Three left legs of a toy insect stride together, 10 mm aft and back at 1.4 Hz, and their motion also works a wing. Take x outward from the centre line, y aft from the front axle and z up from the floor, with the legs fully forward. They slide on a deck at z 32, guided by 5 mm posts at x 22.6, y 33 and 65; from y 25.8 aft, a wall's edge hangs at z 35.5 over x 18.4 to 19.8. A battery tag stands at x 27 to 27.3, y 59.4 to 61.8, up to z 38. A 16 mm eccentric at x 13 to 16.9 circles y 39, z 55 with 5 mm throw. The wing's 4 mm pin passes x 20.4, y 9.5, z 47, falling outward at 36°. Legs leave the body beyond x 29 through openings at y −2 to 28.8, 36.8 to 60.2 and 67.2 to 94.2, z 31.7 to 42.7. Feet must clear the floor, stay within x 85 and survive a 67 N pull. Yearly: 100,000.

Since the legs move as one, I mould them as one ABS piece with their slide, which saves every hip joint. The slide is a 3 mm plate. Its two slots are 5.2 mm wide and leave the posts 0.3 mm beyond each end of the stroke.

A tall fork straddles the eccentric. Its slot is 16.05 mm wide at the foot and opens upward by its draft, so it leaves the mould and lets the eccentric drop in. A smaller fork, 4.15 mm wide, carries the wing's pin.

The legs are shells with 1.5 mm walls, open below, 12 mm wide and 10 mm high. The middle one has 0.7 mm to each side of its opening at the ends of the stroke. Soles hang at z 8.

A pull on the middle toe acts up to 46 mm outside the hip: 67 × 46 = 3.1 N·m. So 3 mm walls close the hips, bridges 10.4 × 4.2 mm tie them to the slide, and crossed ribs stiffen the middle thigh. Alone, a bridge bent flatwise would see 3,100 / (10.4 × 4.2² / 6) = 101 MPa, over twice the 40 MPa or so at which ABS yields. So it relies on the thigh to bear on the edge of its opening, 0.5 mm above or below. Even then some yielding is likely there, and a pull test must settle it.

CAD program (CadQuery, mm):

```python
"""Left legs."""

import math
import cadquery as cq

WALL = 1.5
DRAFT, FINE_DRAFT = 1.5, 0.6  # shells; ribs, bosses and bores
PLAY = 0.2
BOSS = 5
STROKE = 10
LEG_W, LEG_H, LEG_LEAN, LEG_DRAFT = 12, 10, 15, 4
KNEE_Z, KNEE_R, SOLE_Z = 32.2, 0.8, 8
CUFF_AT, CUFF_H, CUFF_STEP = 11.5, 3.5, 0.45
TOE_AT, TOE_R, TOE_H, INSTEP_H = 19, 8.5, 11, 8.5
LEG_Y, LEG_PITCH, LEG_SPLAY = 43.5, 34, 24
KNEES = [(35.6, LEG_Y - LEG_PITCH, -LEG_SPLAY), (47, LEG_Y, 0), (35.6, LEG_Y + LEG_PITCH, LEG_SPLAY)]  # x, y, splay
HIP_X, HIP_T = 28.4, 3  # where the thighs end, and the wall that closes them
BRIDGE_X, BRIDGE_W, BRIDGE_T = 20.3, 10.4, 4.2  # the bridges reach the thighs' side walls, and stop short of the battery's tag
THIGH_RIB, THIGH_RIB_ANGLE = 1.1, 30
PLATE_X, PLATE_Y, PLATE_T = (13.4, 26.6), (3.4, 80), 3  # the slide that joins three legs
GUIDE_X = 22.6
GUIDE_Y = (33, 65)
PRONG, FORK_X, FORK_Z_RANGE = (6.6, 2.4), (13.4, 17.2), (40.5, 61.5)  # fork for the eccentric
LEVER_PRONG, LEVER_FORK_X, LEVER_FORK_Z = (3.6, 3), (19, 22.6), (42, 49.6)  # fork for the wing's lever
HINGE_Y = 14.5
LEVER_PIN_D = 4
SPUR = (0.5, 39, 0, 20)


def pitch_r(gear):
    return gear[0] * gear[1] / 2


CRANK_Y = 4 * pitch_r(SPUR)
THROW = STROKE / 2
ECCENTRIC_D = 16


def tan(degrees):
    return math.tan(math.radians(degrees))


def polar(r, degrees):
    return r * math.cos(math.radians(degrees)), r * math.sin(math.radians(degrees))


def about(middle, half):
    return middle - half, middle + half


def block(xs, ys, z0, z1, draft=FINE_DRAFT):
    """A rib, pad or pocket that fills xs and ys at z0 and narrows toward z1."""
    at = cq.Plane((sum(xs) / 2, sum(ys) / 2, z0), (1, 0, 0), (0, 0, z1 - z0))
    return cq.Workplane(at).rect(xs[1] - xs[0], ys[1] - ys[0]).extrude(abs(z1 - z0), taper=draft)


def leg_section(at, inset):
    """The round-backed section of thigh and shin, on the workplane at; its open side is the local x axis."""
    half, high, low = LEG_W / 2 - inset, LEG_H - inset, -max(inset, 0) / 3
    r = (half - high * tan(LEG_DRAFT)) / tan(45 - LEG_DRAFT / 2)
    y, z = polar(r, LEG_DRAFT)
    foot, shoulder = half - low * tan(LEG_DRAFT), high - r + z
    return (
        at.moveTo(-foot, low)
        .lineTo(foot, low)
        .lineTo(y, shoulder)
        .threePointArc((0, high), (-y, shoulder))
        .close()
    )


def leg_body(inset=0):
    """A leg along +x with its origin under the knee; with an inset, the hollow in it."""
    bend, sole = 90 - LEG_LEAN, SOLE_Z - KNEE_Z
    heel = -sole * tan(LEG_LEAN) + 2 * WALL
    dx, dz = polar(1, -bend)  # down the shin
    shin = cq.Workplane(cq.Plane((-KNEE_R * dz, 0, KNEE_R * (dx - 1)), (0, 1, 0), (dx, 0, dz)))

    leg = leg_section(cq.Workplane("YZ"), inset).extrude(-2 * LEG_W)  # thigh
    leg = leg.union(leg_section(cq.Workplane("YZ"), inset).revolve(bend, (0, -KNEE_R), (1, -KNEE_R)))  # knee
    leg = leg.union(leg_section(shin, inset).extrude(LEG_PITCH))  # shin
    if not inset:
        for k, start in enumerate((CUFF_AT, CUFF_AT + CUFF_H), 1):  # cuff and boot
            leg = leg.union(leg_section(shin.workplane(offset=start), -k * CUFF_STEP).extrude(2 * LEG_H))
    instep = cq.Workplane("YZ", origin=(heel, 0, sole + INSTEP_H - LEG_H))
    leg = leg.union(leg_section(instep, inset + 0.1).extrude(TOE_AT - heel))  # instep

    r = TOE_R - inset
    rim, drop = polar(r, LEG_DRAFT), polar(TOE_H - TOE_R + 2, LEG_DRAFT - 90)
    foot = (rim[0] + drop[0], rim[1] + drop[1])
    toe = (
        cq.Workplane("XZ", origin=(TOE_AT, 0, sole + TOE_H - TOE_R))
        .moveTo(0, foot[1])
        .lineTo(*foot)
        .lineTo(*rim)
        .threePointArc(polar(r, 45 + LEG_DRAFT / 2), (0, r))
        .close()
        .revolve(360, (0, 0), (0, 1))
    )  # toe cap
    above_sole = cq.Workplane("XY", origin=(0, 0, sole - inset / 2)).rect(200, 200).extrude(100)
    return leg.union(toe).intersect(above_sole)


def legs_body(inset=0):
    """The three left legs in their places, cut off at the hips."""
    hips = cq.Plane((HIP_X + HIP_T * inset / WALL, 0, KNEE_Z), (0, 1, 0), (1, 0, -tan(DRAFT)))
    leg, legs = leg_body(inset), cq.Workplane("XY")
    for x, y, splay in KNEES:
        legs = legs.union(leg.rotate((0, 0, 0), (0, 0, 1), splay).translate((x, y, KNEE_Z)))
    return legs.intersect(cq.Workplane(hips).rect(300, 300).extrude(100))


def fork(xs, y, gap, zs, prong):
    """Two prongs on the slide, with a slot between them from the first z up; prong is their width at foot and tip."""
    (foot, tip), base = (gap / 2 + width for width in prong), KNEE_Z + 1
    taper = (
        cq.Workplane("YZ", origin=(xs[0] - 1, 0, 0))
        .polyline([(y - foot, base), (y + foot, base), (y + tip, zs[1]), (y - tip, zs[1])])
        .close()
        .extrude(xs[1] - xs[0] + 2)
    )
    slot = block((xs[0] - 1, xs[1] + 1), about(y, gap / 2), zs[0], zs[1] + 1, -FINE_DRAFT)
    return block(xs, about(y, foot + 1), base, zs[1]).intersect(taper).cut(slot)


def slide_plates():
    """The slide and its bridges to the three hips."""
    plates = block(PLATE_X, PLATE_Y, KNEE_Z, KNEE_Z + PLATE_T, 0).edges("|Z").fillet(1)
    for x, y, splay in KNEES:
        hip = y + (HIP_X - x) * tan(splay)
        plates = plates.union(block((BRIDGE_X, HIP_X + 1), about(hip, BRIDGE_W / 2), KNEE_Z, KNEE_Z + BRIDGE_T))
    return plates


def thigh_ribs():
    """Two crossed ribs from hip to knee keep the long middle thigh from twisting."""
    knee, y, _ = KNEES[1]
    rib = block(about(0, LEG_W), about(0, THIGH_RIB / 2), KNEE_Z + LEG_H, KNEE_Z)
    ribs = rib.rotate((0, 0, 0), (0, 0, 1), THIGH_RIB_ANGLE).union(rib.rotate((0, 0, 0), (0, 0, 1), -THIGH_RIB_ANGLE))
    return ribs.translate(((HIP_X + HIP_T + knee) / 2, y, 0)).intersect(legs_body(WALL / 2))


def make_left_legs():
    slots = (  # the slots' ends stop any overtravel
        cq.Workplane("XY", origin=(0, 0, KNEE_Z))
        .pushPoints([(GUIDE_X, y - THROW) for y in GUIDE_Y])
        .slot2D(STROKE + 0.4 + BOSS + PLAY, BOSS + PLAY, 90)
        .extrude(PLATE_T)
    )
    return (
        legs_body()
        .union(slide_plates())
        .cut(legs_body(WALL))
        .union(thigh_ribs())
        .union(fork(FORK_X, CRANK_Y - THROW, ECCENTRIC_D + 0.05, FORK_Z_RANGE, PRONG))
        .union(fork(LEVER_FORK_X, HINGE_Y - THROW, LEVER_PIN_D + 0.15, LEVER_FORK_Z, LEVER_PRONG))
        .cut(slots)
    )


result = make_left_legs()
```
